- One sheet of the stator core in a flat drone motor with an outside rotor.
- Seat: a 59.94 mm round spigot with one flat, 29.47 mm from the axis, which fixes the angle.
- Rotor: 42 magnets, each 5 mm wide, with their faces at 40.95 mm radius. An air gap of 0.3 mm is wanted.
- Winding: 36 coils, each round its own tooth, with 10 turns of four 0.45 mm wires. An insulating coat 0.15 mm thick goes on first.
- The finished stack is 9.1 mm high.
- Field frequency reaches 1,155 Hz at 3,300 rpm. Torque is 4.5 N m at most on the whole stack.
- Two motors a product, 26,000 sheets a year.

At 26,000 sheets a year a progressive die pays, and every sheet comes out alike. I stamp M270-35A, 0.35 mm thick, coated with bonding varnish; 26 sheets bake into the 9.1 mm stack. At 1,155 Hz thinner steel would lose less, so heating has to be tested.

The outside radius is 40.65 mm, which leaves the 0.3 mm gap. The bore is 60 mm with a flat at 29.5, a slip fit on the seat.

The teeth are 2.6 mm wide. If the gap holds about 0.75 T over a 5 mm magnet, a tooth sees roughly 1.4 T. The ring behind carries half that flux and is 2 mm wide. Each slot then has about 28 mm² for two coil sides with 12.7 mm² of copper, a fill of 46 percent before the coat.

Shoes about 1 mm thick hold the coils in. The 1.9 mm mouths are still 1.6 mm after coating and let the wires through.

CAD program (CadQuery, mm):

```python
"""Lamination."""

import math
import cadquery as cq

SLOTS = 36
STATOR_R = 40.65
STATOR_BORE_R = 30
STATOR_FLAT = 29.5
YOKE_R, SHOE_R, TOOTH_W, SLOT_MOUTH = 32, 39.6, 2.6, 1.9
SHEET_T = 0.35


def slot_corners(coat=0):
    """One stator slot about +x, out through its mouth; coat: what lines it."""
    lean, mouth = math.radians(180 / SLOTS), SLOT_MOUTH / 2 - coat

    def flank(radius):
        turn = lean - math.asin((TOOTH_W / 2 + coat) / radius)
        return radius * math.cos(turn), radius * math.sin(turn)

    side = [flank(YOKE_R + coat), flank(SHOE_R - coat), (SHOE_R - coat, mouth), (STATOR_R + 0.5, mouth)]
    return [(x, -y) for x, y in side] + side[::-1]


half_flat = math.sqrt(STATOR_BORE_R**2 - STATOR_FLAT**2)
bore = (
    cq.Workplane("XY")
    .moveTo(STATOR_FLAT, half_flat)
    .threePointArc((-STATOR_BORE_R, 0), (STATOR_FLAT, -half_flat))
    .close()
    .extrude(SHEET_T)
)

slot = cq.Workplane("XY").polyline(slot_corners()).close().extrude(SHEET_T).val()
slots = (
    cq.Workplane("XY")
    .polarArray(0, 180 / SLOTS, 360, SLOTS)
    .eachpoint(lambda loc: slot.moved(loc))
)

lamination = cq.Workplane("XY").circle(STATOR_R).extrude(SHEET_T).cut(slots).cut(bore)

result = lamination
```
